This wall closes the rear of a water tank in which fruit bins are emptied; 20 are needed a year. Measured from the underside of the 3 mm tank floor, it stands at the floor's rear edge and reaches up to the underside of a flume floor at 757 mm, between two side walls 1,700 mm apart. A level stiffener runs across its dry outer face from 310 to 350 mm, and the water can stand up to 1,160 mm, always on the inner face. The joints must be watertight, and the fruit water must stay clean.

The neighbours settle the outline, 1,700 x 757 mm, so the real choice is thickness. I take stainless 304 sheet, laser-cut, since it stays wet and is welded to stainless all round.

The stiffener splits the height into bays of about 307 and 407 mm. Treated as strips fixed at both ends, with water to the top, they carry mean pressures of about 9.8 and 6 kPa. With 3 mm sheet, p L² / (2 t²) gives about 52 and 55 MPa, well below the yield of about 210 MPa. The same sheet without the stiffener would see some 240 MPa.

Three millimetres also matches the floor and sides, which makes the corner welds even. The wall stays flat, with no folds or holes. The long edges are too large to tumble, so they get a 0.3 mm edge break by brush.

CAD program (OpenSCAD, mm):

```openscad
// Tank back. Drawn lying flat, with its middle at the origin: x runs across the tank, y up, and the underside of the tank floor is at y = -378.5. FLUME_Z is the top of the flume floor over the ground, which lies 40 mm below that underside.

$fn = 96;

EDGE_BREAK = 0.3; // brushed onto sawn ends and onto plates that are too large to tumble
TANK_HALF = 850;
TANK_T = 3;
FLUME_Z = 800;
RIB = [60, 40, 2];

// A flat plate with the outline of both faces broken.
module sheet(width, height, thickness) {
    hull() {
        cube([width, height, thickness - 2 * EDGE_BREAK], center = true);
        cube([width - 2 * EDGE_BREAK, height - 2 * EDGE_BREAK, thickness], center = true);
    }
}

sheet(2 * TANK_HALF, FLUME_Z - TANK_T - RIB[1], TANK_T);
```
